Between a magnet housing at up to 150 °C and an aluminium mounting block that must stay cool lies a plate that also houses a gear train.

Datum: first gear's axis at the plate's underside; nose toward -y.

- Gears: axes at y = 0, -25, -50 and -75; tip diameter 27; teeth from z = 4.75 to 9.75. Each lower journal runs in a flanged bush: 8 outside, from z = 0.75; flange 12 x 1, its top at z = 4.75. The bend under the flange has radius 1.
- Below: turning discs of 19.6 diameter rise to z = 0.45 when the gripper is on.
- Above: the block's underside at z = 10.25, 31.12 wide at its nose, from y = 25 to -92.5.
- Passing through: M3 screws at x = ±10.5, y = -12.5, -37.5 and -62.5; dowels of 2.5 at (13.2, -9.2) and (-13.2, -59.2).

A jam puts 290 N on a bush. The screws clamp with 5 kN in total. Make 400 a year.

The plate must insulate, so metal is out. Glass-reinforced laminate, of a grade for 180 °C, stands the heat and the clamping. It is milled with carbide tools, its layers lying flat so that they grow little between the gear axes.

Four overlapping pockets of 27.6, sunk 6.5 from the top, leave 0.3 around the teeth and side walls of 1.76. The waists between pockets are rounded 1. Under the pockets, bores of 8 hold the bushes. Their 1 x 45° chamfers clear the bend under each flange. With the bush's own 0.3 lead-in, that leaves 1.7 of full contact, so a jam presses it with 290/(8 x 1.7) = 21 MPa.

Recesses of 21 x 0.75 in the underside keep the turning discs from rubbing. Screw holes are 3.4. The dowel holes are 2.52, to locate the plate.

The outline keeps the width of the block's nose over its whole length. Pocket, bush seats and dowel holes come from one set-up, so that they keep their places to each other.

The part in FreeCAD (millimetres):

```python
"""Gear plate."""

import math

import FreeCAD as App
import Part
from FreeCAD import Vector

LEAD = 0.3  # lead-in chamfer of bores and shaft ends
PIN_FIT = 0.02  # an m6 pin's hole is reamed so much under size to grip it, or over size to slip on
CLEARANCE = {3: 3.4, 4: 4.3, 5: 5.3}  # ISO 273
PITCH = 25
ROW = [(0, -PITCH * k) for k in range(4)]
MIDDLE = -1.5 * PITCH
BODY_W = 31.12
STACK_SCREW_X = 10.5
STACK_SCREWS = [(side * STACK_SCREW_X, MIDDLE + k * PITCH) for k in (1, 0, -1) for side in (-1, 1)]
STACK_DOWEL_D = 2.5
STACK_DOWELS = [(13.2, -9.2), (-13.2, -59.2)]  # unevenly spaced, so the plate goes on one way
PLATE_L, PLATE_H, PLATE_REAR, CORNER = 117.5, 10.25, 25, 2
GEAR_POCKET_D, GEAR_POCKET_DEPTH, WAIST_R = 27.6, 6.5, 1
CARRIER_ROOM_D, FLANGE_SINK = 21, 0.75
GEAR_BUSH = (6, 8, 4, 12)
BUSH_WALL = 1  # also the radius under the flange, and the chamfer of the seat that clears it


def seat(x, y, z, d, depth, lead=LEAD):
    """A hole with a lead-in chamfer, down from z."""
    hole = Part.makeCylinder(d / 2, depth, Vector(x, y, z - depth))
    return hole.fuse(Part.makeCone(d / 2, d / 2 + lead, lead, Vector(x, y, z - lead)))


def gear_pocket(z):
    """Overlapping circles along the row, with rounded waists between them."""
    r = GEAR_POCKET_D / 2
    waist_x = math.sqrt((r + WAIST_R) ** 2 - (PITCH / 2) ** 2)  # centre of the waist's arc
    # where the waist's arc meets the circle, from the circle's centre
    tx = waist_x * r / (r + WAIST_R)
    ty = PITCH / 2 * r / (r + WAIST_R)
    first, last = ROW[0][1], ROW[-1][1]

    # clockwise: the rear end, down the right side, the front end, up the left side
    rear = [(-tx, first - ty), (0, first + r), (tx, first - ty)]
    front = [(tx, last + ty), (0, last - r), (-tx, last + ty)]
    right = []
    for _, y in ROW[:-1]:
        if y != first:
            right.append([(tx, y + ty), (r, y), (tx, y - ty)])
        right.append([(tx, y - ty), (waist_x - WAIST_R, y - PITCH / 2), (tx, y - PITCH + ty)])
    left = [[(-x, y) for x, y in reversed(arc)] for arc in reversed(right)]

    arcs = [rear] + right + [front] + left
    edges = [Part.Arc(*[Vector(x, y, z) for x, y in arc]).toShape() for arc in arcs]
    return Part.Face(Part.Wire(edges))


plate = Part.makeBox(BODY_W, PLATE_L, PLATE_H, Vector(-BODY_W / 2, PLATE_REAR - PLATE_L, 0))
plate = plate.makeFillet(CORNER, [e for e in plate.Edges if e.BoundBox.ZLength > PLATE_H / 2])

floor = PLATE_H - GEAR_POCKET_DEPTH
plate = plate.cut(gear_pocket(floor).extrude(Vector(0, 0, GEAR_POCKET_DEPTH)))

holes = [seat(x, y, floor, GEAR_BUSH[1], PLATE_H, BUSH_WALL) for x, y in ROW]
holes += [Part.makeCylinder(CARRIER_ROOM_D / 2, FLANGE_SINK, Vector(x, y, 0)) for x, y in ROW]
holes += [Part.makeCylinder(CLEARANCE[3] / 2, PLATE_H, Vector(x, y, 0)) for x, y in STACK_SCREWS]
holes += [seat(x, y, PLATE_H, STACK_DOWEL_D + PIN_FIT, PLATE_H) for x, y in STACK_DOWELS]
for hole in holes:
    plate = plate.cut(hole)

result = plate.removeSplitter()
Part.show(result)
```
